- Seals the air path between a floor robot's removable dust bin and its fan duct. A leak here costs suction.
- Datum: robot centre on the floor; y left, z up (mm).
- Both ports: y ±42, z 54.5 to 62, with 2 mm corners.
- Gap between the two faces with the bin in place: 2.1 to 2.2, since both lean slightly.
- The duct's face is flat to y ±44.4, then rounds off gently. It ends at z 66.
- The bin slides past vertically each time it is emptied, and only its own weight pushes it home. Empty, it weighs some 125 g. A like gasket, of 615 mm², rubs on its front.
- Pressure difference: under 2 kPa. The port lies after the bin's filter, so only filtered air passes; fine dust may cling to the bin's outside.
- 100,000 a year.

Only the bin's weight seats it, so the seal has to be very soft. Foam 3 mm thick in a gap of about 2.15 is squeezed by some 28%. That takes up the lean of both faces and the bin's play.

It pushes back gently only if the foam is soft enough. This ring has 660 mm² of foam, and the two gaskets together some 1280 mm². At 1.5 kPa and a friction of 0.5 they hold the bin back with 1.0 N, and it weighs 1.2 N. So the foam must take no more than 1.5 kPa to squeeze by 28%. Closed-cell rubber foam takes some ten times that, and would hold the bin up. Foam this soft has open cells, so its leak at 2 kPa is still to be measured before it is ordered.

The shape is a flat ring, so it is die-cut from sheet. The opening is as large as the port, 84 x 7.5 mm, but has 3 mm corners, so the foam covers 0.4 mm at each corner of the port.

The band round it is 3.5 mm wide. Above the port it then ends at z 65.5, half a millimetre inside the duct's face; a band of more than 4 mm would hang over the edge and be caught by the bin. At the ends it runs 1.1 mm past the flat, where the face has dropped by only 0.2 mm, well within the squeeze.

It is glued to the duct, which stays put, and not to the bin that people wash and knock about.

The part in CadQuery (millimetres):

```python
"""Outlet gasket, drawn flat: x is the robot's y, y is the height above the floor, and z runs from the duct's face toward the bin."""

import cadquery as cq

OUTLET_Y = 42
OUTLET_Z = (54.5, 62)
OUTLET_R = 3
GASKET_W = 3.5
GASKET_T = 3

width = 2 * OUTLET_Y
height = OUTLET_Z[1] - OUTLET_Z[0]
middle = (0, sum(OUTLET_Z) / 2, 0)

opening = (
    cq.Workplane("XY", origin=middle)
    .rect(width, height)
    .extrude(GASKET_T)
    .edges("|Z")
    .fillet(OUTLET_R)
)

gasket = (
    cq.Workplane("XY", origin=middle)
    .rect(width + 2 * GASKET_W, height + 2 * GASKET_W)
    .extrude(GASKET_T)
    .edges("|Z")
    .fillet(OUTLET_R + GASKET_W)
    .cut(opening)
)

result = gasket
```
